At each end of a permanent-magnet rotor that turns at 3,000 rpm, a ring must close off six ferrite magnets of 107 outside diameter and offer metal that can be drilled away for balancing. It sits on a 44.975 shaft, pressed against 83 mm iron packs by a 55 mm shaft collar at one end of the rotor and a 58 mm lock nut at the other; a cord band 0.8 thick is wound under tension over magnets and rings together, inside a 110 stator bore, and the ring must not carry flux from pole to pole. A year's motors take 800.

Ordinary steel here would bridge neighbouring poles at the magnets' ends, so the ring is turned from stainless 304, which is practically non-magnetic.

Its outside is 107, level with the magnets, so the band runs on to it without a step and keeps 0.7 mm of clearance in the stator. Chamfers of 0.5 on the rim spare the cord.

The bore is 45 for a close slide on the shaft, with 0.8 chamfers that clear the corner at the collar. At 6 mm thick the ring carries the nut's clamp force straight through to the packs and leaves depth for balancing: a hole of 6 mm diameter, 4 deep, at 45 radius removes 0.9 g, a correction of 40 g·mm. Both faces are alike, so it fits either way round and at either end.

The part in OpenSCAD (millimetres):

```openscad
// Balance ring.

$fn = 192;

LEAD_IN = 0.5;
PACK_BORE = 45;
BORE_CHAMFER = 0.8;
MAGNET_D = 107;
RING_T = 6;

BALANCE_SECTION = [
    [PACK_BORE / 2 + BORE_CHAMFER, 0],
    [MAGNET_D / 2 - LEAD_IN, 0],
    [MAGNET_D / 2, LEAD_IN],
    [MAGNET_D / 2, RING_T - LEAD_IN],
    [MAGNET_D / 2 - LEAD_IN, RING_T],
    [PACK_BORE / 2 + BORE_CHAMFER, RING_T],
    [PACK_BORE / 2, RING_T - BORE_CHAMFER],
    [PACK_BORE / 2, BORE_CHAMFER],
];

rotate_extrude()
    polygon(BALANCE_SECTION);
```
